Design the fixed plate of a wafer stage: 150 a year, at most 6 kg, in clean air. In mm from its underside's centre, it seats two 470 x 14 x 15 roller rails (backs y ±111, undersides z 21, M5 screws every 50 along y ±117, but M4 at x ±75, where they also hold the rack holders), beside which moving rails pass from y ±128 at the same height; a 480 x 101.6 x 9 magnet iron (centre y −6, top z 15, covered with magnets); and a 232 x 10 glass scale (y −87, z 15). At y ±103 it takes M8 tool screws from below (x 0, ±200), M8 lifting eyes (x −185, 161) and M6 slide locks (x −100) from above; the front edge takes an M5 earth screw and the rear a cable-chain bracket; at each end two shock absorbers strike with 0.7 kN each at x ±226, y ±84, z 28.

Seats that must agree over 480 mm suit milling from 6061-T6 plate, and 150 a year would not repay casting patterns. Both rail seats and the magnet channel are cut in one set-up.

A shoulder 16 mm wide and 35 mm high along each side backs 14 of the rail's 15 mm. It also gives the M8 threads the depth that the 15 mm floor lacks. Outside the rail seats the plate drops 1 mm, so the moving rails pass clear. The 9 mm channel leaves 6 mm of floor, enough to sink M5 heads below the iron.

At the ends, blocks 14 mm thick and 15 mm wide meet the shock absorbers: 700 N x 13 mm / 490 mm³ = 19 MPa at the root.

Windows and ports take out 0.9 kg; without them the plate would weigh 6.3 kg. Beside the scale they are small and round, which leaves its glue strip whole.

The model, in CadQuery:

```python
"""Base."""

import cadquery as cq


def row(pitch, n):
    return [pitch * (i - (n - 1) / 2) for i in range(n)]


PITCH = {3: 0.5, 4: 0.7, 5: 0.8, 6: 1, 8: 1.25}
THREAD_DEPTH = {3: 8, 4: 10, 5: 12, 6: 14, 8: 14}
CLEAR = {3: 3.4, 4: 4.5, 5: 5.5, 6: 6.6}
SINK = 2.24  # ISO 10642 head over thread diameter
BASE_L, BASE_W = 480, 310
FLOOR_Z, LEDGE_Z, SEAT_Z, SHOULDER_Z = 15, 20, 21, 35
SHOULDER_IN, SHOULDER_OUT = 95, 111
STOP_X, STOP_Y = 226, 80
WINDOW_R = 6.5
CORNER_X, CORNER_Y = STOP_X - WINDOW_R, SHOULDER_IN - WINDOW_R
TRUSS_PITCH, TRUSS_Y, TRUSS_H = 75.5, 70.5, 35
WINDOWS = [[(CORNER_X, CORNER_Y), (CORNER_X - 28, CORNER_Y), (CORNER_X, CORNER_Y - 28)],  # centres of the corners, right half
           [(CORNER_X, -CORNER_Y), (CORNER_X, 16 - CORNER_Y), (CORNER_X - 16, -CORNER_Y)],
           [(140.5, -65), (163.5, -88), (186.5, -65)],
           *[[(i * TRUSS_PITCH + (-1) ** i * u * TRUSS_H, TRUSS_Y + (-1) ** i * v * TRUSS_H / 2) for u, v in ((-1, -1), (1, -1), (0, 1))]
             for i in range(3)]]
PORT_D, PORTS = 20, [(x, -68.5) for x in row(27, 9)]
SHOULDERS = row(SHOULDER_IN + SHOULDER_OUT, 2)
EYE_X = (-185, 161)  # DIN 580 M8 on ISO 7092 washers, with the carriage between them
EYE_HOLES = [(x, y) for x in EYE_X for y in SHOULDERS]
MOUNT_HOLES = [(x, y) for x in row(200, 3) for y in SHOULDERS]  # bolted to the tool from below
EDGE_HOLES, EDGE_Z = [-230, -200, -15, 15, 200, 230], 8
TRACK_Y = -6
IRON_W, IRON_T = 101.6, 9
IRON_HOLES = [(x, y) for x in row(104, 5) for y in row(70, 2)]
RAIL_W = 14
RAIL_HOLE = 6
RAIL_PITCH = 50
FIXED_Y = SHOULDER_OUT + RAIL_HOLE
HOLDER_X = 1.5 * RAIL_PITCH
HOLDER_HOLES = [(x, y) for y in (-FIXED_Y, FIXED_Y) for x in (-HOLDER_X, HOLDER_X)]
RAIL_HOLES = [(x, y) for y in (-FIXED_Y, FIXED_Y) for x in row(RAIL_PITCH, 10) if abs(x) != HOLDER_X]
JACK_X = 88
LOCK_HOLES, LOCK_D, LOCK_DEPTH = [(sum(EYE_X) / 2 - JACK_X, y) for y in SHOULDERS], 6.2, 8
TRAY_SCREWS = [-200, -132, -64]
UP = (True, True, False)


def above(z):
    return cq.Workplane("XY", origin=(0, 0, z))


def below(y=0):
    return cq.Workplane(cq.Plane(origin=(0, y, 0), xDir=(1, 0, 0), normal=(0, 0, -1)))


FRONT = cq.Workplane("XZ", origin=(0, -BASE_W / 2, EDGE_Z))
REAR = cq.Workplane("ZX", origin=(0, BASE_W / 2, EDGE_Z - 2))


def drilled(body, plane, points, d, depth):
    return body.copyWorkplane(plane).pushPoints(points).hole(d, depth)


def tapped(body, plane, points, m):
    return (
        body.copyWorkplane(plane)
        .pushPoints(points)
        .cboreHole(round(m - PITCH[m], 1), m, THREAD_DEPTH[m], THREAD_DEPTH[m] + 3 * PITCH[m])
    )


def countersunk(body, plane, points, m, depth):
    return body.copyWorkplane(plane).pushPoints(points).cskHole(CLEAR[m], SINK * m, 90, depth)


windows = cq.Workplane("XY")
left = [[(-x, y) for x, y in corners] for corners in WINDOWS if corners[0][0] > 0]  # left half
for corners in WINDOWS + left:
    windows = windows.polyline(corners).close()
windows = windows.offset2D(WINDOW_R).extrude(FLOOR_Z)

base = (
    cq.Workplane("XY")
    .box(BASE_L, BASE_W, LEDGE_Z, centered=UP)
    .union(cq.Workplane("XY").box(BASE_L, 2 * (SHOULDER_OUT + RAIL_W), SEAT_Z, centered=UP))
    .union(cq.Workplane("XY").box(BASE_L, 2 * SHOULDER_OUT, SHOULDER_Z, centered=UP))
)
pocket = (
    above(FLOOR_Z)
    .box(2 * STOP_X, 2 * SHOULDER_IN, SHOULDER_Z, centered=UP)
    .edges("|Z")
    .fillet(WINDOW_R)
    .union(above(FLOOR_Z).box(BASE_L, 2 * STOP_Y, SHOULDER_Z, centered=UP))
)
track = cq.Workplane("XY", origin=(0, TRACK_Y, FLOOR_Z - IRON_T)).box(BASE_L, IRON_W + 0.2, IRON_T, centered=UP)
base = base.cut(pocket).cut(track).cut(windows)

base = drilled(base, above(FLOOR_Z), PORTS, PORT_D, FLOOR_Z)
base = countersunk(base, below(TRACK_Y), IRON_HOLES, 5, FLOOR_Z)
base = tapped(base, above(SHOULDER_Z), EYE_HOLES, 8)
base = tapped(base, below(), MOUNT_HOLES, 8)
base = drilled(base, above(SHOULDER_Z), LOCK_HOLES, LOCK_D, LOCK_DEPTH)
base = tapped(base, above(SEAT_Z), RAIL_HOLES, 5)
base = tapped(base, FRONT, [(x, 0) for x in EDGE_HOLES], 5)
base = tapped(base, above(SEAT_Z), HOLDER_HOLES, 4)
base = tapped(base, REAR, [(0, x) for x in TRAY_SCREWS], 4)

result = base
```
